This end piece carries a motor's front bearing and bolts the motor to a machine. Datum: flange face, z = 0, forward positive.

- Machine: 86 mm square face; 6.5 mm holes at ±34.8 mm; pilot 73 mm, 2 mm high. M6 heads, 10 mm wide, sit behind the flange.
- Stator: front face at z = −19, bore 48 H6, 86 mm square with corners stepped in to 29.5 mm.
- Rotor: turns in that bore, 47.84 mm across, front end at z = −22.
- Bearing: 35 × 11 mm, z = −2 to −13, then a 1.5 mm bore circlip. Its seat must be coaxial with the stator bore within 0.015 mm.
- Four M4 screws at (37.5, 25) and quarter turns; heads 8 mm wide, 3.1 mm high, below the flange face.
- End turns: an octagonal ring, 25.5 to 38.5 mm from axis to flats, reaching z = −7.6.
- Loads: 274 N across the bearing, 230 N forward, 9.3 N m.
- 5,000 a year, indoors.

The seat must follow the stator bore within 0.015 mm, while most other faces can be rough. A die casting in A380 suits that: it forms the deep ring for the end turns, and only the working faces are machined.

Stator face, 48 mm spigot, bearing seat and circlip groove are turned in one chucking. Flange face and pilot follow on a mandrel in that seat. Eight ribs on the bearing hub end in the spigot.

The flange is 8.5 mm thick, and the wall over the end turns 3 mm plus the pilot. A lip with a 31 mm bore takes the forward thrust. It is 2.5 mm thick, so 230 N shears it with 230 / (π × 35 × 2.5) = 0.8 MPa.

Screw heads sit in notches 5 mm deep, 1.9 mm below the flange face. The notches open to the sides. Behind the flange the corners are stepped in for the M6 heads. Outer walls lean 1.5° for the die.

The model, in CadQuery:

```python
"""Front shield."""

import math
import cadquery as cq

FRAME = 86  # NEMA 34
FRONT_L = 19
FLANGE_T, FLANGE_R = 8.5, 4
CHANNEL, CHANNEL_R, EDGE_R = 29.5, 5.5, 4  # the corner channels clear the mounting screws
MOUNT_PITCH, MOUNT_D = 69.6, 6.5  # NEMA 34 hole square
PILOT_D, PILOT_H = 73, 2  # NEMA 34 pilot
RECESS_D, RECESS_Z, LIP_D = 36, 0.5, 31
TIE_AT = (37.5, 25)
TIE_HOLE = 4.5
NOTCH_W, NOTCH_DEPTH = 9, 5
FRONT_DRAFT = 1.5
HALF = FRAME / 2
POLES = 8
BORE_D = 48
BEARING_D = 35
BEARING_W = 11
SEAT_D = BEARING_D + 0.01
LEAD_IN = 0.3
GROOVE_D = 37
GROOVE_W = 1.6
STOCK, INNER_DRAFT, CAST_R = 0.5, 2.5, 1
FRONT_WALL, LIP_T = 3, 2
SPIGOT_D, SPIGOT_L, SPIGOT_RELIEF = BORE_D, 2, 0.3
HUB_D, HUB_DRAFT, RIB_W, MOUTH_D, MOUTH_L = 42, 1.5, 4.5, 36, 2
FRONT_SHOULDER = -LIP_T - BEARING_W


def turned(point, angle):
    """A point or corner turned about the axis."""
    c, s = math.cos(math.radians(angle)), math.sin(math.radians(angle))
    return (point[0] * c - point[1] * s, point[0] * s + point[1] * c, *point[2:])


def four(*corners):
    """The corners of one quarter, repeated round the axis."""
    return [turned(p, a) for a in range(0, 360, 90) for p in corners]


def notched(half, step, edge_r, root_r):
    """A square with its corners stepped in."""
    return four((half, step, edge_r), (step, step, root_r), (step, half, edge_r))


POLE_ANGLES = [k * 360 / POLES for k in range(POLES)]
HALF_POLE = 180 / POLES
OUTLINE = notched(HALF, CHANNEL, EDGE_R, CHANNEL_R)
COIL_ROOM = four((39.5, 16.4, 3), (26.5, 29.4, 4), (26.5, 39.5, 2.5))  # leaves a boss for each tie screw
TIES = four(TIE_AT)
MOUNTS = four((MOUNT_PITCH / 2, MOUNT_PITCH / 2))


def shape(corners, z=0):
    """An outline through corners with their radii, at height z."""
    points = [cq.Vector(x, y, z) for x, y, _ in corners]
    face = cq.Face.makeFromWires(cq.Wire.makePolygon(points, close=True))
    for point, (_, _, r) in zip(points, corners):
        corner = min(face.Vertices(), key=lambda v: (v.Center() - point).Length)
        face = face.fillet2D(r, [corner])
    return face.outerWire()


def turning(points):
    """A half section (radius, z), revolved about the axis."""
    return cq.Workplane("XZ").polyline(points).close().revolve(360, (0, 0, 0), (0, 1, 0))


def rise(length, draft):
    return length * math.tan(math.radians(draft))


def inset(corners, by):
    """Counter-clockwise corners, moved inward."""
    moved = []
    for a, b, c in zip(corners[-1:] + corners, corners, corners[1:] + corners):
        into = cq.Vector(b[0] - a[0], b[1] - a[1], 0).normalized()
        out = cq.Vector(c[0] - b[0], c[1] - b[1], 0).normalized()
        at = cq.Vector(b[0], b[1], 0) + cq.Vector(0, 0, 1).cross(into + out) * (by / (1 + into.dot(out)))
        moved.append((at.x, at.y, b[2] - by * math.copysign(1, into.cross(out).z)))
    return moved


def drafted(corners, start, end, draft):
    """A prism that narrows by its draft from z = start to z = end."""
    ends = [shape(corners, start), shape(inset(corners, rise(abs(end - start), draft)), end)]
    return cq.Workplane(obj=cq.Solid.makeLoft(ends, True))


def cones(points, z, bottom_r, top_r, height):
    """Upright cones at points, standing on z."""
    cone = cq.Solid.makeCone(bottom_r, top_r, height, cq.Vector(0, 0, z), cq.Vector(0, 0, 1))
    return cq.Workplane("XY").pushPoints(points).eachpoint(lambda loc: cone.moved(loc))


def floor_edges(body, z):
    return body.edges().filter(lambda e: abs(e.Center().z - z) < 0.01)


RIB_TIP = SPIGOT_D / 2 + 0.3
HUB = [
    turned(p, a)
    for a in POLE_ANGLES
    for p in (
        (HUB_D / 2, -RIB_W / 2, 1.8),
        (RIB_TIP, -RIB_W / 2, 0.5),
        (RIB_TIP, RIB_W / 2, 0.5),
        (HUB_D / 2, RIB_W / 2, 1.8),
        turned((HUB_D / 2 + 1, 0, 12), HALF_POLE),
    )
]


def seat_core(mouth, floor):
    """The cored hole that leaves stock in a bearing seat."""
    r = SEAT_D / 2 - 0.3
    return turning([(0, mouth), (r, mouth), (r - rise(abs(floor - mouth), HUB_DRAFT), floor), (0, floor)])


FRONT_TIP = -FRONT_L - SPIGOT_L
TIE_CORE = 3


def front_casting():
    """The die parts at the back of the flange."""
    # Flange, skirt and pilot
    casting = drafted(four((HALF, HALF, FLANGE_R)), -FLANGE_T, STOCK, FRONT_DRAFT)
    casting = casting.union(drafted(OUTLINE, -FLANGE_T, -FRONT_L - STOCK, FRONT_DRAFT))
    casting = casting.union(
        turning([
            (RECESS_D / 2, RECESS_Z),
            (PILOT_D / 2 + STOCK, STOCK),
            (PILOT_D / 2 + 0.3, PILOT_H + STOCK),
            (RECESS_D / 2 + 0.3, PILOT_H + STOCK),
        ])
    )
    for d in (PILOT_D + 2 * STOCK, RECESS_D):
        casting = (
            floor_edges(casting, STOCK)
            .filter(lambda e: e.geomType() == "CIRCLE" and abs(e.radius() - d / 2) < 0.01)
            .fillet(CAST_R / 2)
        )
    # Room for the end turns, and the hub
    casting = casting.cut(drafted(COIL_ROOM, -FRONT_L - STOCK, -FRONT_WALL, INNER_DRAFT))
    casting = casting.union(drafted(HUB, FRONT_TIP, -FRONT_WALL, -HUB_DRAFT))
    casting = floor_edges(casting, -FRONT_WALL).fillet(CAST_R)
    casting = casting.cut(seat_core(FRONT_TIP, -LIP_T - STOCK))
    casting = casting.cut(
        turning([(0, RECESS_Z), (LIP_D / 2 + 0.3, RECESS_Z), (LIP_D / 2, -LIP_T - STOCK), (0, -LIP_T - STOCK)])
    )
    # Notches for the tie screws' heads, and cored holes
    x, y = TIE_AT
    casting = casting.union(
        cones(four((x - 1.8, y - 1.8)), 1 - FRONT_WALL - NOTCH_DEPTH, NOTCH_W / 2, NOTCH_W / 2 + 0.3, NOTCH_DEPTH)
    )
    notch = (
        cq.Workplane("XY", origin=(x + NOTCH_W / 2, y, -NOTCH_DEPTH))
        .slot2D(2 * NOTCH_W, NOTCH_W)
        .extrude(NOTCH_DEPTH + STOCK, taper=-INNER_DRAFT)
    )
    for angle in range(0, 360, 90):
        casting = casting.cut(notch.rotate((0, 0, 0), (0, 0, 1), angle))
    return (
        casting
        .cut(cones(MOUNTS, -FLANGE_T, MOUNT_D / 2 - 0.65, MOUNT_D / 2 - 0.25, FLANGE_T + STOCK))
        .cut(cones(TIES, -FLANGE_T, TIE_CORE / 2, TIE_CORE / 2 + 0.3, FLANGE_T - NOTCH_DEPTH))
        .cut(cones(TIES, -FRONT_L - STOCK, TIE_HOLE / 2 - 0.2, TIE_CORE / 2, FRONT_L + STOCK - FLANGE_T))
    )


def stator_side(face, way):
    """What the lathe takes off a casting toward the stator: the face at z = face, and the spigot beyond it."""
    r, tip, relief = SPIGOT_D / 2, face + way * SPIGOT_L, face - way * SPIGOT_RELIEF
    return turning([(r - LEAD_IN, tip), (r, tip - way * LEAD_IN), (r, relief), (r + 4, relief), (r + 4, face), (FRAME, face), (FRAME, tip)])


def seat(tip, way, floor):
    """A bearing seat behind its wider mouth."""
    step = tip - way * MOUTH_L
    return turning([(0, tip), (MOUTH_D / 2, tip), (MOUTH_D / 2, step), (SEAT_D / 2, step - way * (MOUTH_D - SEAT_D) / 2), (SEAT_D / 2, floor), (0, floor)])


# Turned in one chucking: stator face, spigot, bearing seat and circlip groove
shield = (
    front_casting()
    .cut(stator_side(-FRONT_L, -1))
    .cut(seat(FRONT_TIP, -1, -LIP_T))
    .cut(cq.Workplane("XY", origin=(0, 0, FRONT_SHOULDER)).circle(GROOVE_D / 2).extrude(-GROOVE_W))
)
# Flange face and pilot, turned on a mandrel in that seat
r, top = PILOT_D / 2, PILOT_H + 2 * STOCK
shield = shield.cut(
    turning([(0, PILOT_H), (r - LEAD_IN, PILOT_H), (r, PILOT_H - LEAD_IN), (r, 0), (FRAME, 0), (FRAME, top), (0, top)])
)
shield = shield.pushPoints(MOUNTS).hole(MOUNT_D, FLANGE_T)
shield = shield.pushPoints(TIES).hole(TIE_HOLE)

result = shield
```
